Design the gear on the shaft end of a 1.7 kW servo motor. It drives a hardened spur gear of module 1.5 with 63 teeth, 20° pressure angle, at a centre distance of 63 mm.

Measured from the motor's mounting face, the big gear's teeth lie from 13.5 to 25.5 mm. The shaft has a 15 mm shoulder at 13 mm. From there to 26 mm its nose is 12.03 mm in diameter, with a 4 mm parallel key from 14.5 to 24.5 mm.

Torque is 5.5 N m in steady work and 14 N m at peak, in both directions, at up to 4,000 rpm in an oil bath. Play between the teeth should be about 0.1 mm. Two go into each robot, 1,600 a year.

Centre distance and module leave 2 × 63 / 1.5 − 63 = 21 teeth, a 3:1 stage without undercut. The face is 13 mm long, half a millimetre past the mating teeth at each end, so small axial errors don't narrow the contact.

At peak the teeth carry 14 / 0.01575 = 890 N. Lewis gives 890 / (12 × 1.5 × 0.33) = 150 MPa at the root, with reversals, so I hob it in 16MnCr5 and case-harden it. Teeth are thinned by 0.05 mm, half of the play.

The bore is 12 mm, a 0.03 mm press on the nose, with a 4 mm keyway 1.8 mm deep. The key alone would see 14 / 0.006 = 2.3 kN on a side of about 9 mm², or 260 MPa; the press fit shares that and stops rattle on reversal. Above the keyway 6 mm of metal remains under the teeth. Both ends of the bore have a 0.3 mm chamfer.

The model, in FreeCAD:

```python
"""Pinion large."""

import math
import FreeCAD as App
import Part
from FreeCAD import Vector

EDGE = 0.3
KEYWAY = {2: (1.2, 1), 3: (1.8, 1.4), 4: (2.5, 1.8), 5: (3, 2.3), 8: (4, 3.3)}  # DIN 6885: depth in shaft and hub

end, key = 12, 4
wall, module, teeth, gear_width = 12, 1.5, 21, 12
pinion_from, pinion_to = wall + 1, wall + 2 + gear_width
BACKLASH = 0.05


def polar(radius, angle):
    return Vector(radius * math.cos(math.radians(angle)), radius * math.sin(math.radians(angle)), 0)


def turned(profile):
    """Revolves a half section."""
    points = [Vector(r, 0, z) for r, z in profile]
    half = Part.Face(Part.makePolygon(points + points[:1]))
    return half.revolve(Vector(0, 0, 0), Vector(0, 0, 1), 360)


def keyway(d, width, z0, z1):
    """DIN 6885 keyway on the +x side of a bore."""
    reach = d / 2 + KEYWAY[width][1]
    return Part.makeBox(reach, width, z1 - z0, Vector(0, -width / 2, z0))


def half_tooth(pitch_d, teeth, radius, backlash=BACKLASH, pressure=20):
    """Half the angle, in degrees, that an involute tooth takes up at that radius."""
    def involute(a):
        return math.tan(a) - a
    base = pitch_d / 2 * math.cos(math.radians(pressure))
    return math.degrees(math.pi / 2 / teeth - backlash / pitch_d + involute(math.radians(pressure)) - involute(math.acos(min(base / radius, 1))))


def spline(points):
    curve = Part.BSplineCurve()
    curve.interpolate(points)
    return curve.toShape()


def gear_face(module, teeth):
    """Section of an involute gear with a tooth on +x."""
    pitch_d = module * teeth
    root, tip = pitch_d / 2 - 1.25 * module, pitch_d / 2 + module
    radii = [pitch_d / 2 + module * k for k in (-0.9, -0.45, 0, 0.5, 1)]
    flank = [(root, half_tooth(pitch_d, teeth, radii[0]) + math.degrees(0.2 * module / root))] + [(r, half_tooth(pitch_d, teeth, r)) for r in radii]
    edges = []
    for k in range(teeth):
        middle, step = 360 * k / teeth, 360 / teeth
        rising = [polar(r, middle - a) for r, a in flank]
        falling = [polar(r, middle + a) for r, a in flank[::-1]]
        edges += [spline(rising),
                  Part.Arc(rising[-1], polar(tip, middle), falling[0]).toShape(),
                  spline(falling),
                  Part.LineSegment(falling[-1], polar(root, middle + step - flank[0][1])).toShape()]
    return Part.Face(Part.Wire(edges))


def bore_of(r, z0, z1, edge):
    """What a ring's half section leaves open round the axis."""
    return [(0, z0), (r + edge, z0), (r, z0 + edge), (r, z1 - edge), (r + edge, z1), (0, z1)]


section = gear_face(module, teeth).translated(Vector(0, 0, pinion_from))
pinion = section.extrude(Vector(0, 0, pinion_to - pinion_from))
pinion = pinion.cut(turned(bore_of(end / 2, pinion_from, pinion_to, EDGE)))
pinion = pinion.cut(keyway(end, key, pinion_from, pinion_to))

result = pinion
Part.show(result)
```
